Fixed frame and cylinder of a small indoor air slide; 1,500 a year. Datum: x forward from its rear face, y from the guide's centreline, z up from the base. Sizes in mm.

- Guide rail: 24 wide, 95 long, centred at x 48.5, seat z 10, three M4 screws 40 apart.
- Piston: bore 15 on y −35.5, z 10.5; proof 10.5 bar. Cover seats 16, mouths 17, circlips 17x1; bore begins 11.5 from the rear, 18 from the front.
- Two M5 air fittings, 10 across flats, from +y.
- Machine: M5 cap screws at x 25.5 and 65.5, y ±18; 4 mm pins at x 28.5 and 68.5.
- Two 6x6 pads with 3.3x2.2 stems, struck at x 63.5 and 80.5 on y −33, z 26.75 with 829 N.
- Two 4 mm round magnetic switches.
- Moving: carriage on the rail, within y ±20 and above z 13.4; table above z 22.5, except outside y −25 between the struck faces; end plate from x 98.

The section is nearly constant along x, so the body is sawn from a 6063-T6 extrusion, 97 mm long, then milled, honed and anodised. Aluminium also lets the magnet's field reach the switches, which lie in two 4.2 mm grooves with 3 mm mouths.

The profile carries a rib above the cylinder. It is milled away except for a block 14 long, which holds both pads. Only 3 mm of metal covers the bore, too little for a screwed-on block. The pad pockets are 6.6 across and 4.5 deep, leaving the pads room to bulge.

The rail lies against one shoulder, with the other 0.1 mm off.

Each port sits in a 12 mm spot face, so a fitting's hexagon can turn. A 4.2 mm hole runs 50 mm straight under the rail, with 1.4 mm of metal above it, into a 3 mm wide relief in the cylinder's wall. Cones of 20 degrees lead the seals from mouth to seat and from seat to bore.

The part in CadQuery (millimetres):

```python
"""Body."""

import math
import cadquery as cq

LENGTH = 97  # body and table
HEIGHT = 32
WIDTH = 48.5  # table and end plate
GAP = 1  # between end plate and body, retracted
STEP = 1  # the stop block lies this far under the table's top
LEAD = 0.3  # lead-in chamfer
SIDE = WIDTH / 2
DECK = HEIGHT - STEP
M3, M4, M5 = 3, 4, 5
PITCH = {M3: 0.5, M4: 0.7, M5: 0.8}
CLEAR = {M3: 3.4, M4: 4.5, M5: 5.5}
SINK = {M3: 6.5, M4: 8, M5: 9.5}
RAIL_W = 24
RAIL_PITCH = 40
RAIL_Z = 10
SEAT_ROOM = 0.1  # the rail lies against a shoulder at -y; a second one, this far off, keys it
RAIL_HOLES = [k * RAIL_PITCH for k in (-1, 0, 1)]
TABLE_T = 9.5
TABLE_Z = HEIGHT - TABLE_T
ACCESS_X, BOLT_ROWS = 64.5, 36
ACCESS_HOLES = [(ACCESS_X, s * BOLT_ROWS / 2) for s in (-1, 1)]
LOCATE_D, LOCATE_DEPTH = 4.02, 4  # 4 H9 once anodised, for ISO 2338 pins
SLOT_L = 5
STOP_Y, STOP_Z = -33, (TABLE_Z + DECK) / 2
BLOCK_X, BLOCK_L, BLOCK_W, BLOCK_R = 65, 14, 12.5, 1
PAD_POCKET_D, PAD_POCKET = 6.6, 4.5  # the pad's spring length lies in the block, with room to bulge
PAD_HOLE = 3
LEDGE_Y0, LEDGE_Y1, LEDGE_H, LEDGE_CHAMFER = -49, -26, 21, 2
SKIM = 0.2  # the ledge is milled this far under its extruded face on both sides of the block
BASE_H = 12.5
WALL_Y = 21  # a wall as high as the ledge shields the guide's far side
SWITCH_ZS = (5.5, 14.5)
SWITCH_D, SWITCH_MOUTH, SWITCH_IN = 4.2, 3, 2  # for 4 mm round cylinder switches
BOLT_PITCH, BOLT_SEAT = 40, 5.5  # for ISO 4762 M5
BOLT_HOLES = [(GAP + x - dx, y) for dx in (BOLT_PITCH, 0) for x, y in ACCESS_HOLES]
BASE_PIN_X, BASE_SLOT_X = (LENGTH - BOLT_PITCH) / 2, (LENGTH + BOLT_PITCH) / 2  # locating hole and slot in the base
BORE = 15
BORE_Y, BORE_Z = -35.5, 10.5
MOUTH_D, MOUTH_L = 17, 5  # wider than a fitted O-ring, which so passes the circlip's groove untouched
SEAT_D = 16  # wider than the piston's seal, which so passes the front port untouched
CONE_ANGLE = 20  # of the cones that lead the seals from mouth to seat and from seat to bore
CONE = math.tan(math.radians(CONE_ANGLE))
MOUTH_CONE, SEAT_CONE = (MOUTH_D - SEAT_D) / 2 / CONE, (SEAT_D - BORE) / 2 / CONE
REAR_SEAT, FRONT_SEAT = 11.5, 18  # to where the bore begins
CLIP_EDGE = 1.8
CLIP_GROOVE_W = 1.1
CLIP_GROOVE_D = 17.8
CLIP_IN = CLIP_EDGE + CLIP_GROOVE_W
PORT_IN, PORT_Z, PORT_THREAD = 14, 6.5, 6  # M5 x 0.8 ports to ISO 16030 in the far side
PORT_XS = (PORT_IN, LENGTH - PORT_IN)
PORT_FACE_D, PORT_FACE = 12, 0.5  # spot face for the fitting's gasket and its hexagon, up to 10 across flats
PORT_DRILLED = 50  # from the spot face, straight on under the rail into the relief
PORT_RELIEF_D, PORT_RELIEF_W = 12, 3  # a crescent in the cylinder's wall, into which the passage opens
PORT_RELIEF_Y, PORT_RELIEF_Z = -32, 8
PORT_Y = SIDE - PORT_FACE


def core(d):
    """Tap drill of a coarse thread."""
    return d - PITCH[d]


def groove(r, root, at, width):
    """Corners of a square groove in a half section that runs toward +z."""
    return [(r, at - width / 2), (root, at - width / 2), (root, at + width / 2), (r, at + width / 2)]


def locators(hole_x, slot_x):
    """A hole for one locating pin, and a slot for the other, which so takes an error of pitch."""
    return (
        cq.Workplane("XY")
        .moveTo(hole_x, 0).circle(LOCATE_D / 2)
        .moveTo(slot_x, 0).slot2D(SLOT_L, LOCATE_D)
        .extrude(LOCATE_DEPTH)
    )


def body_section():
    """The body's extrusion, without its bore."""
    left, right = -RAIL_W / 2, RAIL_W / 2 + SEAT_ROOM
    top, rib0, rib1 = LEDGE_H + SKIM, STOP_Y - BLOCK_W / 2, STOP_Y + BLOCK_W / 2
    outline = [
        (LEDGE_Y0, 0), (SIDE, 0), (SIDE, LEDGE_H), (WALL_Y, LEDGE_H), (WALL_Y, BASE_H),
        (right + LEAD, BASE_H), (right, BASE_H - LEAD), (right, RAIL_Z),
        (left, RAIL_Z), (left, BASE_H - LEAD), (left - LEAD, BASE_H),
        (LEDGE_Y1, BASE_H), (LEDGE_Y1, top), (rib1, top), (rib1, DECK), (rib0, DECK), (rib0, top),
        (LEDGE_Y0 + LEDGE_CHAMFER + SKIM, top), (LEDGE_Y0, LEDGE_H - LEDGE_CHAMFER), (LEDGE_Y0, 0),
    ]
    return (
        cq.Sketch()
        .polygon(outline)
        .push([(LEDGE_Y0 + SWITCH_IN, z) for z in SWITCH_ZS])
        .circle(SWITCH_D / 2, mode="s")
        .reset()
        .push([(LEDGE_Y0 + SWITCH_IN / 2, z) for z in SWITCH_ZS])
        .rect(SWITCH_IN, SWITCH_MOUTH, mode="s")
        .reset()
    )


def cover_seat(depth):
    """Half section of a cover's seat: mouth with its circlip groove, cone, seat, and cone into the bore."""
    mouth, seat = MOUTH_D / 2, SEAT_D / 2
    return [(0, 0), (mouth + LEAD, 0), (mouth, LEAD), *groove(mouth, CLIP_GROOVE_D / 2, CLIP_IN - CLIP_GROOVE_W / 2, CLIP_GROOVE_W),
            (mouth, MOUTH_L), (seat, MOUTH_L + MOUTH_CONE), (seat, depth - SEAT_CONE), (BORE / 2, depth)]


body = cq.Workplane("YZ").placeSketch(body_section()).extrude(LENGTH)

# The rib is milled away but for the stop block, whose ends blend into the ledge
block_end = BLOCK_X + BLOCK_L
rear_waste = (
    cq.Workplane("XY")
    .box(BLOCK_X, -LEDGE_Y0, DECK, centered=False)
    .edges(">X and <Z").fillet(BLOCK_R)
    .translate((0, LEDGE_Y0, LEDGE_H))
)
front_waste = (
    cq.Workplane("XY")
    .box(LENGTH - block_end, -LEDGE_Y0, DECK, centered=False)
    .edges("<X and <Z").fillet(BLOCK_R)
    .translate((block_end, LEDGE_Y0, LEDGE_H))
)
body = body.cut(rear_waste).cut(front_waste)

# Pockets for the pads
body = (
    body
    .copyWorkplane(cq.Workplane("YZ", origin=(block_end, STOP_Y, STOP_Z)))
    .cboreHole(PAD_HOLE, PAD_POCKET_D, PAD_POCKET, BLOCK_L)
    .copyWorkplane(cq.Workplane("ZY", origin=(BLOCK_X, STOP_Y, STOP_Z)))
    .hole(PAD_POCKET_D, PAD_POCKET)
)

# Cylinder bore and cover seats
bore = (
    cq.Workplane("XZ", origin=(0, BORE_Y, BORE_Z))
    .polyline([(x, r) for r, x in cover_seat(REAR_SEAT)]
              + [(LENGTH - x, r) for r, x in reversed(cover_seat(FRONT_SEAT))])
    .close()
    .revolve(360, (0, 0, 0), (1, 0, 0))
)
body = body.cut(bore)

# Ports and their passages
drill = core(M5) / 2
port = (
    cq.Workplane("XY", origin=(0, PORT_Y, PORT_Z))
    .polyline([(0, PORT_FACE), (PORT_FACE_D / 2, PORT_FACE), (PORT_FACE_D / 2, 0), (M5 / 2, 0),
               (M5 / 2, -PORT_THREAD), (drill, -PORT_THREAD), (drill, -PORT_DRILLED),
               (0, -PORT_DRILLED - drill / math.tan(math.radians(59)))])
    .close()
    .revolve(360, (0, 0, 0), (0, 1, 0))
)
relief = (
    cq.Workplane("YZ", origin=(0, PORT_RELIEF_Y, PORT_RELIEF_Z))
    .circle(PORT_RELIEF_D / 2)
    .extrude(PORT_RELIEF_W / 2, both=True)
)
for x in PORT_XS:
    body = body.cut(port.translate((x, 0, 0))).cut(relief.translate((x, 0, 0)))

# Rail threads, mounting holes, locating hole and slot
body = (
    body
    .copyWorkplane(cq.Workplane("XY", origin=(LENGTH / 2, 0, RAIL_Z)))
    .pushPoints([(x, 0) for x in RAIL_HOLES])
    .hole(M4)
    .copyWorkplane(cq.Workplane("XY", origin=(0, 0, LEDGE_H)))
    .pushPoints(BOLT_HOLES)
    .cboreHole(CLEAR[M5], SINK[M5], LEDGE_H - BOLT_SEAT)
    .cut(locators(BASE_PIN_X, BASE_SLOT_X))
)
body = (
    body.faces("<Z").edges()
    .filter(lambda e: any((e.Center() - cq.Vector(x, 0, 0)).Length < SLOT_L for x in (BASE_PIN_X, BASE_SLOT_X)))
    .chamfer(LEAD)
)

result = body
```
